This rocking lever turns a handle crank's motion into the 24 mm stroke of a circuit breaker's toggle, 10 x 16 mm in section. It rocks on a vertical axis. From that axis at the toggle's mid-height, the toggle's tip is 71 mm forward, the breaker's face 50 mm and the cover 84 mm. A 7 mm shoulder screw forms the pivot above, on an ear whose face is at 75 mm, and a 14 mm square hub the one below, with its shoulder at -142.5 mm. The crank's round tongue, 20 mm across but cut off 5.5 mm above its centre to pass under the arm, works 151.5 mm to the side with up to 250 N, moving from 34 mm forward to 24 mm rearward while its height varies between 60 and 69 mm. On vertical runs the lower hub is driven instead, with 21 N·m. 2,000 a year.

The tongue's path turns the lever by 21.8 degrees. A crossbar at 63 mm radius then moves the toggle by 2 x 63 x sin 10.9 = 24 mm, and it stays clear of both breaker and cover.

The bail is one blank of 4 mm S355: a crossbar with two legs to the pivots, and an arm that runs on from the upper leg to a fork. It is laser-cut and bent four times. The toggle passes through an 11 x 22 mm window, and the bar is widened to 40 mm there to make up for it.

The tongue rises and falls as it swings, so the fork's cheeks are 23 mm tall and still reach 7 mm below its centre at the lowest point. They stand 21.5 mm apart, 1.5 mm more than the tongue, which also allows for the changing angle.

The arm is loaded on edge: 250 x 150 / 384 = 98 MPa at its 24 mm root. Driven by the lower hub, the bail sees an estimated 160 MPa, still well under yield.

The model, in FreeCAD:

```python
"""Bail. A window in the crossbar is the toggle's yoke; the upper leg runs on to the fork, whose tall cheeks flank the crank's tongue."""

import FreeCAD as App
import Part
from FreeCAD import Vector
from math import atan2, degrees, radians, sin

HEAVY = 3
BAIL_T = 4
PLAY = 0.2
RELIEF = 0.5
PIVOT_HOLE = 7.3
COVER_L, COVER_H = 490, 314
BOX_L, BOX_H, DEPTH = COVER_L - 5, COVER_H - 5, 138
HUB_Y = 70
THROW = 36
HUB_D = 18
SQUARE = 14
HUB_IN = 24.5
CRANK_R = 95
CRANK_OFF = 11
CRANK_TONGUE = 20
BREAKER_X, BREAKER_Z = 65, 12.5
TOGGLE = (10, 16)
PAN_EAR = 75
BAIL_H, BAIL_R, BAIL_W, YOKE = 52, 63, 30, (40, 50)
FORK_L, FORK_W, FORK_GAP, CHEEK_L, CHEEK_H = 172.5, 24, CRANK_TONGUE + 1.5, 29, 23
FORK_X = BOX_L / 2 - HUB_IN - HEAVY / 2 - BREAKER_X
FORK_OFF, FORK_ON = (degrees(atan2(HUB_Y + CRANK_R * sin(radians(a - CRANK_OFF)) - DEPTH + BAIL_H, FORK_X)) for a in (0, THROW))


def bent(length, width, leg, thickness, radius):
    """A strip that is bent to a U, sized along its centre line: it runs along x, with its legs down."""
    def block(grow, corner):
        box = Part.makeBox(length, width + 2 * grow, leg + grow, Vector(0, -width / 2 - grow, -leg))
        bends = [e for e in box.Edges if e.CenterOfMass.z > grow - 1e-3 and abs(e.CenterOfMass.y) > 1]
        return box.makeFillet(corner, bends)

    return block(thickness / 2, radius + thickness).cut(block(-thickness / 2, radius))


def crossbar_block(width, height, depth, radius):
    """A block with rounded corners, centred on the crossbar."""
    box = Part.makeBox(width, depth, height, Vector(-width / 2, -BAIL_R - depth / 2, -height / 2))
    return box.makeFillet(radius, [e for e in box.Edges if abs(e.CenterOfMass.y + BAIL_R) < 1e-3])


low, high, end = HUB_IN + BAIL_T / 2 - BOX_H / 2 - BREAKER_Z, PAN_EAR + RELIEF + BAIL_T / 2, BAIL_W / 2
cheek, neck, drop = (FORK_GAP + BAIL_T) / 2, FORK_GAP / 2 - BAIL_T, -CHEEK_H - BAIL_T / 2
fork = App.Placement(Vector(0, 0, high), App.Rotation(Vector(0, 0, 1), (FORK_OFF + FORK_ON) / 2))

# The strip, with its legs towards +y
upright = App.Placement(Vector(-BAIL_W / 2, -BAIL_R, (low + high) / 2), App.Rotation(Vector(1, 0, 0), 90))
strip = bent(BAIL_W, high - low, end + BAIL_R, BAIL_T, BAIL_T).transformed(upright.toMatrix())
corners = [e for e in strip.Edges if e.CenterOfMass.y > end - 1e-3 and abs(e.CenterOfMass.x) > 1]
strip = strip.makeFillet(2, corners)

yoke = crossbar_block(*YOKE, BAIL_T, 4)

# The fork: a tapered arm and its cheeks
outline = [(0, -FORK_W / 2), (FORK_L - CHEEK_L, -neck), (FORK_L - CHEEK_L, neck), (0, FORK_W / 2)]
points = [Vector(x, y, -BAIL_T / 2) for x, y in outline]
arm = Part.Face(Part.makePolygon(points + points[:1])).extrude(Vector(0, 0, BAIL_T))
arm = arm.transformed(fork.toMatrix())
tip = fork * App.Placement(Vector(FORK_L - CHEEK_L, 0, 0), App.Rotation())
cheeks = bent(CHEEK_L, 2 * cheek, -drop, BAIL_T, BAIL_T).transformed(tip.toMatrix())

bail = strip.multiFuse([yoke, arm, cheeks]).removeSplitter()

# The hub's square, the pivot's hole and the toggle's window
side = SQUARE + PLAY
hub_square = Part.makeBox(side, side, 2 * BAIL_T, Vector(-side / 2, -side / 2, low - BAIL_T))
hub_square = hub_square.common(Part.makeCylinder((HUB_D + PLAY) / 2, 2 * BAIL_T, Vector(0, 0, low - BAIL_T)))
pivot = Part.makeCylinder(PIVOT_HOLE / 2, 2 * BAIL_T, Vector(0, 0, high - BAIL_T))
window = crossbar_block(TOGGLE[0] + 1, TOGGLE[1] + 6, 2 * BAIL_T, 1.5)

result = bail.cut(hub_square).cut(pivot).cut(window).removeSplitter()
Part.show(result)
```
